Links a pipette's swivelling ejector button to the rod that drives the tip off. Heights are measured down from the button's underside, positions from its swivel axis.

- Button: 3.5 mm pin, 7.6 mm long; a screw head of 4.6 × 1.3 mm on its end, fitted from below. It must turn freely.
- Detent: two 2 mm balls, 3.6 mm from the axis at ±41° from straight back, centres 0.5 mm down, each on a spring 2 mm across and 4.5 mm long.
- Rod: 4 mm, 6 mm in front; its knurled top 6 mm end 1.9 mm down.
- Frame plate: top 23.4 mm down, with slots 7.8 mm wide round the swivel axis and 6.6 mm round the rod.
- Two posts, 5.05 mm to either side, tops 18.6 mm down, must end the stroke at 11.5 mm.
- Thumb: 45 N, 14 mm off-axis.
- 121 °C steam, ethanol.
- 20,000 a year.

The button's axis and the rod's axis lie 6 mm apart, and a thumb load off to one side tries to tilt whatever joins them. I join two round columns by a web, moulded in PP-GF30 for stiffness in a part that is steamed.

- **Length:** at 25.8 mm the columns already reach 2.5 mm into the frame's slots at rest, so the plate steadies them over the whole stroke.
- **Rim:** 13.6 mm across and 7 mm high. Its underside is 7.1 mm below the button and meets the posts after 18.6 − 7.1 = 11.5 mm.
- **Swivel:** the bearing is 7.4 mm long on a 7.6 mm pin, so the screw tightens on the pin and the button stays free. A wider bore below admits the screw and driver.
- **Rod socket:** 3.96 mm over the knurl, for a press fit, and wider below so that the rod enters easily.
- **Moulding:** all bores and ball pockets run along the axis, so the tool needs no slides. Two curved recesses thin the heavy rim.

The part in build123d (millimetres):

```python
"""Pusher, drawn upward from its foot, which lies 25.9 mm below the button's underside; x = 0 is the swivel axis, +x the back.

The _Z constants are heights over the foot of the pipette's handle; EJECT_X and SWIVEL_X count from the pipette's axis.
"""

from math import radians, tan
from build123d import *

DRAFT = 0.6
LEAN = tan(radians(DRAFT))
EJECT_X = 14.5
EJECT_D = 4
EJECT_Z = -6.5
EJECT_L = 92.5
KNURL_L = 6
PUSHER_Z, PUSHER_H, SHANK_D, BOSS_D, RIM_D, RIM_H = 62, 25.8, 7.8, 6.6, 13.6, 7
SWIVEL_X, SWIVEL_STEP, SWIVEL_Z = 20.5, 82, PUSHER_Z + PUSHER_H + 0.1
PIVOT_D = 3.5
PIVOT_L = 7.6
BALL_D = 2
BALL_R = 3.6
POCKET_H = 5.9
BALLS = [Vector(BALL_R, 0).rotate(Axis.Z, side * SWIVEL_STEP / 2) for side in (1, -1)]
LOW = (Align.CENTER, Align.CENTER, Align.MIN)
HIGH = (Align.CENTER, Align.CENTER, Align.MAX)

rim, socket, pivot = PUSHER_H - RIM_H, EJECT_Z + EJECT_L - PUSHER_Z, SWIVEL_Z - PIVOT_L + 0.1 - PUSHER_Z
with BuildPart() as part:
    with Locations((0, 0, rim)):
        Cone(RIM_D / 2 - 0.1, RIM_D / 2, RIM_H, align=LOW)
    fillet(edges().sort_by(Axis.Z)[0], 1.2)
    for x, d in ((0, SHANK_D), (EJECT_X - SWIVEL_X, BOSS_D)):
        with Locations((x, 0, 0)):
            Cone(d / 2 - PUSHER_H * LEAN, d / 2, PUSHER_H, align=LOW)
    with BuildSketch(Plane.XY.offset(PUSHER_H)):
        Rectangle(SWIVEL_X - EJECT_X, BOSS_D - 0.6, align=(Align.MAX, Align.CENTER))
    extrude(amount=-PUSHER_H, taper=DRAFT)
    with BuildSketch(Plane.XY.offset(PUSHER_H + 1.5 - RIM_H)):  # cored under the button
        for start in (85, -135):
            SlotArc(Edge.make_circle(3.8, start_angle=start, end_angle=start + 50), 1.6)
    extrude(amount=RIM_H - 1.5, taper=-1, mode=Mode.SUBTRACT)
    Cone(2.7, 2.45, pivot, align=LOW, mode=Mode.SUBTRACT)  # bores for swivel, balls and rod
    with Locations((0, 0, pivot)):
        Cone(PIVOT_D / 2 + 0.08, PIVOT_D / 2 + 0.15, PUSHER_H - pivot, align=LOW, mode=Mode.SUBTRACT)
    with Locations((0, 0, PUSHER_H)), Locations(*BALLS):
        Cone(BALL_D / 2 + 0.08, BALL_D / 2 + 0.14, POCKET_H, align=HIGH, mode=Mode.SUBTRACT)
    with Locations((EJECT_X - SWIVEL_X, 0, 0)):
        Cone(EJECT_D / 2 + 0.22, EJECT_D / 2 + 0.02, socket - KNURL_L, align=LOW, mode=Mode.SUBTRACT)
        Cylinder(EJECT_D / 2 - 0.02, socket, align=LOW, mode=Mode.SUBTRACT)

result = part.part
```
